Two pumps hang under the tank of a spraying drone, and this part holds them. All positions are from a point on the tank's centreline, 50 mm behind its middle; x is across, y to the rear.

Four bosses stand 9 mm down from the tank's floor at x ±62, y ±86, each with a blind M5 thread. The pumps weigh 0.7 kg each and are 92 mm wide and 140 mm long. They stand side by side at x ±49. Each has four feet, 3 mm thick, on a pattern of 72 mm across by 56 mm along, for M4 x 8 screws put in from below.

The tank's floor is flat to 110 mm each side and 105 mm to the rear. In front, the outlet filter begins at y -123, and its cup must come off by hand. Leaking pesticide and washing water will run over it. 100 a year. A pump must come off without disturbing the tank.

A pump is changed from below, and nobody can hold a nut in the 9 mm between plate and tank. So the plate is tapped for the pumps' eight M4 screws. At 4 mm it gives them 5.7 pitches, and the M4 x 8 screws come through by only 1 mm, well clear of the tank.

The outline is 200 x 196 mm. The outermost pump screws lie at x ±85 and keep 15 mm to the edge; the boss screws at y ±86 keep 12 mm. The front edge then ends 25 mm short of the outlet filter, so a hand can turn its cup. Corners are rounded to 16 mm for the same hands.

Four 5.5 mm holes take the M5 screws into the bosses. The load is only 1.4 kg, so flat sheet without flanges is enough, and nothing on it holds liquid. I choose 5052 for its resistance to wet salts; it is laser-cut, tapped in a jig and anodised.

The part in FreeCAD (millimetres):

```python
"""Pump plate. The origin is under the tank's middle, 50 mm in front of the brief's point; z = 0 is the underside, where the pumps hang."""

import FreeCAD as App
import Part
from FreeCAD import Vector

CLEAR = {3: 3.4, 4: 4.5, 5: 5.5, 6: 6.6, 8: 9, 10: 11}
PUMP_AT = ((-49, 50), (49, 50))
PUMP_GRID = (72, 56)
PUMP_PLATE, PUMP_PLATE_T, PUMP_PLATE_GRID = (200, 196), 4, (124, 172)
SIDES = (-1, 1)


def grid(size, at=(0, 0)):
    return [(at[0] + i * size[0] / 2, at[1] + j * size[1] / 2) for i in SIDES for j in SIDES]


PUMP_PLATE_AT = (0, PUMP_AT[0][1])
PUMP_SCREWS = [p for at in PUMP_AT for p in grid(PUMP_GRID, at)]

corner = Vector(PUMP_PLATE_AT[0] - PUMP_PLATE[0] / 2, PUMP_PLATE_AT[1] - PUMP_PLATE[1] / 2, 0)
plate = Part.makeBox(*PUMP_PLATE, PUMP_PLATE_T, corner)
upright = [e for e in plate.Edges if e.BoundBox.ZLength > PUMP_PLATE_T / 2]
plate = plate.makeFillet(16, upright)

holes = []
for d, points in ((CLEAR[5], grid(PUMP_PLATE_GRID, PUMP_PLATE_AT)), (4, PUMP_SCREWS)):
    for x, y in points:
        holes.append(Part.makeCylinder(d / 2, PUMP_PLATE_T + 2, Vector(x, y, -1)))

result = plate.cut(holes)
Part.show(result)
```
